Glue at up to 7 bar crosses from a fixed elbow to a dispensing valve through this short tube. The two faces are 30 mm apart on one axis: the elbow has an M10 x 1 port, 9 mm deep, sealed on its face by a 10 x 13.5 x 1 mm aluminium ring; the valve's back has a plain 9 mm bore, also 9 mm deep, for a 6.5 x 1.5 O-ring. The valve is held by its own screws and must pull straight off forwards for cleaning, while the tube stays in the elbow. Silicones and solvents pass through it. Each of the 300 machines built a year has one.

One end has to stay put and the other has to slide, so the tube gets a thread at the elbow and a spigot at the valve. The spigot is 8.95 mm across and 8 mm long. Its O-ring sits in a groove 6.6 mm in diameter, which squeezes the 1.5 mm cord to 1.2. At 7 bar the glue pushes the valve away with 0.7 x 64 mm² = 45 N, which the valve's screws take.

I turn it from 14 mm hexagon bar in 303, which machines easily and stands the solvents. The hexagon stays between the ends as the spanner grip, and its end face just covers the 13.5 mm sealing ring. It stops 0.5 mm short of the valve, so the valve seats on its own mount and not on the tube.

The bore is 4 mm, which leaves 1.3 mm of wall under the O-ring groove.

The model, in CadQuery:

```python
"""Feed tube. Screwed into the elbow; the valve slides onto its spigot. The origin lies on the valve's back."""

import cadquery as cq

HOLDER_Y = 58
VALVE_Y = 1
VALVE_D = 30
ELBOW_W = 24
STUD_L = 8
RING_T = 1
SPIGOT_D = 9
SPIGOT_L = 8
SPIGOT_SEAL = -4.5
FEED_GAP = 0.5
FEED_L = HOLDER_Y - ELBOW_W / 2 - VALVE_Y - VALVE_D / 2


def span(size, middle=0):
    return middle - size / 2, middle + size / 2


def turned(*points):
    """A half section of (diameter, z), turned about z."""
    profile = cq.Workplane("XZ").polyline([(d / 2, z) for d, z in points]).close()
    return profile.revolve(360, (0, 0, 0), (0, 1, 0))


def shank(d, pitch, z, length):
    """The half section of a threaded end that starts at a shoulder, with its relief and chamfer."""
    root = d - 1.5 * pitch
    return [(root, z), (root, z + 1.5 * pitch), (d, z + 1.5 * pitch), (d, z + length - 0.7 * pitch), (d - 1.4 * pitch, z + length)]


d, (low, high), shoulder = SPIGOT_D - 0.05, span(2, SPIGOT_SEAL), FEED_L - RING_T

hexagon = (
    cq.Workplane("XY")
    .workplane(offset=FEED_GAP)
    .polygon(6, 14, circumscribed=True)
    .extrude(shoulder - FEED_GAP)
    .rotate((0, 0, 0), (0, 0, 1), 30)
)

tube = (
    turned(
        (0, -SPIGOT_L),
        (d - 1, -SPIGOT_L),
        (d, 0.5 - SPIGOT_L),
        (d, low),
        (6.6, low),
        (6.6, high),
        (d, high),
        (d, shoulder),
        *shank(10, 1, shoulder, STUD_L),
        (0, shoulder + STUD_L),
    )
    .union(hexagon)
    .faces(">Z")
    .workplane(origin=(0, 0, 0))
    .hole(4)
)

result = tube
```
